Each finger chamber of an air-driven glove needs an inlet that connects a soft tube, 6.5 mm outside and 4 mm bore, to the open mouth of a bellows in styrenic TPE. Take the mouth's rear edge as datum. The mouth has a bore of 12.2 mm and is 9 mm deep before the folds begin. A rigid frame holds it by a 0.6 mm bead on its outside, which ends 7.2 mm ahead of the datum and must not be able to collapse inward. The part is fitted last, through a round port of 13.6 mm in the frame, whose outer face lies 11 mm behind the datum. Pressure runs from -0.6 to 1.3 bar, and the joint to the bellows is never opened. 100,000 a year.

Polypropylene welds to styrenic TPE, and is stiff enough to back the bead, so it suits both jobs. The front is a cup of 12.6 mm, 0.4 mm tight in the mouth. It reaches 8.5 mm in, past the bead, which then can't fold inward and slip out of the frame. At 1.3 bar the air pushes on the cup with 125 mm² × 0.13 = 16 N, spread over nearly 300 mm² of weld.

A rim of 13.2 mm stops against the mouth's edge and still passes the 13.6 mm port. From there a short cone leads down to the tube's barb: one crest of 4.8 mm, which stretches the tube by 20%, with a square edge behind it to hold. The barb ends 9.5 mm behind the datum, inside the frame, which shields it from knocks.

The airway is about 2.4 mm at the throat. One slide cores cup and bore together, and the mould parts along the axis.

CAD program (CadQuery, mm):

```python
"""Inlet barb. It goes in through the frame's round port once the bellows is in the frame. Its cup is welded into the mouth, at x = 0, and locks the bead."""

import math
import cadquery as cq

NECK_D = 13.4
BELLOWS_WALL = 0.6
ROOT_MOUTH = 9
SPIGOT_TIGHT = 0.4  # on the diameter, in the mouth that it is welded into: the mouth may keep 3% of its stretch
INLET_WALL = 0.8
INLET_CONE = 3
PLAY = 0.1  # where one of the two is soft
TUBE_BORE = 4
HOSE_BORE = 5
BARB_CRESTS = {TUBE_BORE: 1, HOSE_BORE: 2}
BARB_STEM = 3.3
BARB_RAMP = 3.2
BARB_GRIP = 0.4  # of the crest, a side, over the tube's bore
AIRWAY = 2.4


def barb_length(bore):
    return BARB_STEM + BARB_CRESTS[bore] * BARB_RAMP


def barb_outline(bore):
    """(x, r) of a barb for a tube of that bore, from its root to its tip; each crest has a square edge behind it."""
    stem, crest = bore / 2 + 0.1, bore / 2 + BARB_GRIP
    edges = [(BARB_STEM + k * BARB_RAMP, r) for k in range(BARB_CRESTS[bore]) for r in (stem, crest)]
    return [(0, stem), *edges, (barb_length(bore), bore / 2 - 0.1)]


def inlet_room(past=0):
    """The way through the inlet barb, with the draft of its core; past lengthens both ends."""
    cup, throat, slim = NECK_D / 2 - BELLOWS_WALL - INLET_WALL, AIRWAY / 2, math.tan(math.radians(0.6))
    rear, front = -INLET_CONE - barb_length(TUBE_BORE) - past, ROOT_MOUTH + past
    return (
        cq.Workplane("XY")
        .polyline([(rear, 0), (rear, throat + (rear + INLET_CONE) * slim), (1 - INLET_CONE, throat + slim), (0, cup), (front, cup + front * slim), (front, 0)])
        .close()
        .revolve(360, (0, 0, 0), (1, 0, 0))
    )


cup = NECK_D / 2 - BELLOWS_WALL + SPIGOT_TIGHT / 2
stem = [(-INLET_CONE - x, r) for x, r in barb_outline(TUBE_BORE)[::-1]]
inlet = (
    cq.Workplane("XY")
    .polyline([(stem[0][0], 0), *stem, (-1, NECK_D / 2 - PLAY), (0, NECK_D / 2 - PLAY), (0, cup), (ROOT_MOUTH - 1.5, cup), (ROOT_MOUTH - 0.5, cup - 0.4),
               (ROOT_MOUTH - 0.5, 0)])
    .close()
    .revolve(360, (0, 0, 0), (1, 0, 0))
    .cut(inlet_room(1))
)

result = inlet
```
